The floor of a UPS cabinet, which weighs 656 kg with three battery modules and 758 kg with the fourth, joins frame, feet, castors and floor anchors; 800 are needed a year. With x from the middle and y from the front, the carcass measures 523×814 mm; wall tabs of 30×2 mm enter at x ±222, y 250 and 530, M12 feet stand below at x ±216, y 34 and 780, and M8 castor bolts, 80×60 mm apart about x ±185, y 150 and 630, rise 2 mm into it. Front-panel tongues of 30×2 mm, slanting 30°, enter at x ±125, y 19; gland nuts 58 mm wide at x 0 and ±90, y 745, and floor anchors at x ±130, y 767, need access from above, under a plate with M5 screws at x ±153, y 703 and 787; at the rear, M6 bracket bolts at x ±120 and ±140, 24 mm below the top, hold 600 N a pair over 7 mm of levelling.

The floor must pass 758 kg to its feet and still let tabs, tongues, cables and anchors through. It is 3 mm S235, laser-cut, folded and tapped, then coated with the welded frame. Skirts of 40 mm on all four edges stiffen it across the 432 mm between the feet. The rear skirt takes the bracket bolts in upright slots, 14 mm between end centres, which let the cabinet rise 7 mm from mid-slot.

The 288 × 72 mm window clears the gland nuts, and its edges lie 14 mm beyond the anchors' centres, so a socket reaches them. A slanting tongue takes up 2 / cos 30° + 3 × tan 30° = 4.0 mm in the sheet, so its slot is 6 mm long, and 32 mm wide. Sixteen 11 mm holes make room for the castor bolts' tips, which would otherwise press against the sheet. Slots of 3 × 30.3 mm place the walls for welding.

The model, in CadQuery:

```python
"""Base pan."""

import cadquery as cq

WIDTH = 523
DEPTH = 838  # from the fascia
SHEET_T = 2
BASE_T = 3
CORNER_GAP = 0.5  # between the flanges of a folded corner
CLEAR = {3: 3.4, 4: 4.5, 5: 5.5, 6: 6.6, 8: 9, 12: 13}  # clearance holes by thread
FASCIA_Y = -24
HALF, BACK = WIDTH / 2, DEPTH + FASCIA_Y
FLOOR_GAP, BASE_SKIRT = 42, 40
BASE_Z = FLOOR_GAP + BASE_SKIRT
HOOK_X = 125
HOOK_W = 30
HOOK_Y = 19
HOOK_PLAY = 1
FOOT_DOWN = 7
CASTOR_X = 185
CASTOR_Y = (150, 630)
CASTOR_HOLES = (80, 60)
GLAND_Y = 745
GLAND_WINDOW = (288, 72)
GLAND_SCREWS = [(x, y) for x in (-153, 153) for y in (-42, 42)]
ANCHOR_X = 130
ANCHOR_BOLT_PITCH = 20
ANCHOR_BOLT_Z = 58
ANCHOR_BOLT_X = [s * ANCHOR_X + t * ANCHOR_BOLT_PITCH / 2 for s in (-1, 1) for t in (-1, 1)]
BAY = 221  # half the clear width between the inner walls
WALL_TAB = 30
WALL_TAB_Y = (250, 530)
BEND_R = 2 * BASE_T  # outside the bends


def both(size):
    return (-size, size)


def corners(wide, high, at=(0, 0)):
    return [(at[0] + u, at[1] + v) for u in both(wide / 2) for v in both(high / 2)]


def channel(width, length):
    """A sheet along y, centred, with its top at z = 0 and a flange bent down at either side."""
    outside = (
        cq.Workplane("XY", origin=(0, 0, -BASE_SKIRT))
        .box(width, length, BASE_SKIRT, centered=(True, True, False))
        .edges("|Y and >Z")
        .fillet(BEND_R)
    )
    inside = (
        cq.Workplane("XY", origin=(0, 0, -BASE_SKIRT))
        .box(width - 2 * BASE_T, length, BASE_SKIRT - BASE_T, centered=(True, True, False))
        .edges("|Y and >Z")
        .fillet(BEND_R - BASE_T)
    )
    return outside.cut(inside)


# the web with its four bends
base = (
    channel(WIDTH, BACK - 2 * BEND_R)
    .union(channel(BACK, WIDTH - 2 * BEND_R).rotate((0, 0, 0), (0, 0, 1), 90))
    .translate((0, BACK / 2, 0))
)

# below the bends the flanges run on into the corners
skirt = cq.Workplane("XY", origin=(0, BACK / 2, -BASE_SKIRT))
sides = (
    skirt.pushPoints([(x, 0) for x in both(HALF - BASE_T / 2)])
    .rect(BASE_T, BACK)
    .extrude(BASE_SKIRT - BEND_R)
)
ends = (
    skirt.pushPoints([(0, y) for y in both(BACK / 2 - BASE_T / 2)])
    .rect(WIDTH - 2 * (BASE_T + CORNER_GAP), BASE_T)
    .extrude(BASE_SKIRT - BEND_R)
)
base = base.union(sides).union(ends)

# slots for the panel's hooks
base = (
    base.copyWorkplane(cq.Workplane("XY"))
    .pushPoints([(x, HOOK_Y) for x in both(HOOK_X)])
    .rect(HOOK_W + 2 * HOOK_PLAY, SHEET_T + 4)
    .cutBlind(-BASE_T)
)

base = (
    base.copyWorkplane(cq.Workplane("XY"))
    .center(0, GLAND_Y)
    .rect(*GLAND_WINDOW)
    .cutBlind(-BASE_T)
    .pushPoints(GLAND_SCREWS)
    .circle(5 / 2)  # tapped M5
    .cutBlind(-BASE_T)
)

base = (
    base.copyWorkplane(cq.Workplane("XY"))
    .pushPoints([(x, y) for x in both(BAY + BASE_T / 2) for y in WALL_TAB_Y])
    .rect(BASE_T, WALL_TAB + 0.3)
    .cutBlind(-BASE_T)
)

tips = [spot for x in both(CASTOR_X) for y in CASTOR_Y for spot in corners(*CASTOR_HOLES, (x, y))]
base = (
    base.copyWorkplane(cq.Workplane("XY"))
    .pushPoints(tips)
    .circle(11 / 2)  # room for the tips of the castors' bolts
    .cutBlind(-BASE_T)
)

# the floor brackets follow the levelling
base = (
    base.copyWorkplane(cq.Workplane("XZ", origin=(0, BACK, 0)))
    .pushPoints([(x, ANCHOR_BOLT_Z - BASE_Z) for x in ANCHOR_BOLT_X])
    .slot2D(2 * FOOT_DOWN + CLEAR[6], CLEAR[6], 90)
    .cutBlind(BASE_T)
)

result = base
```
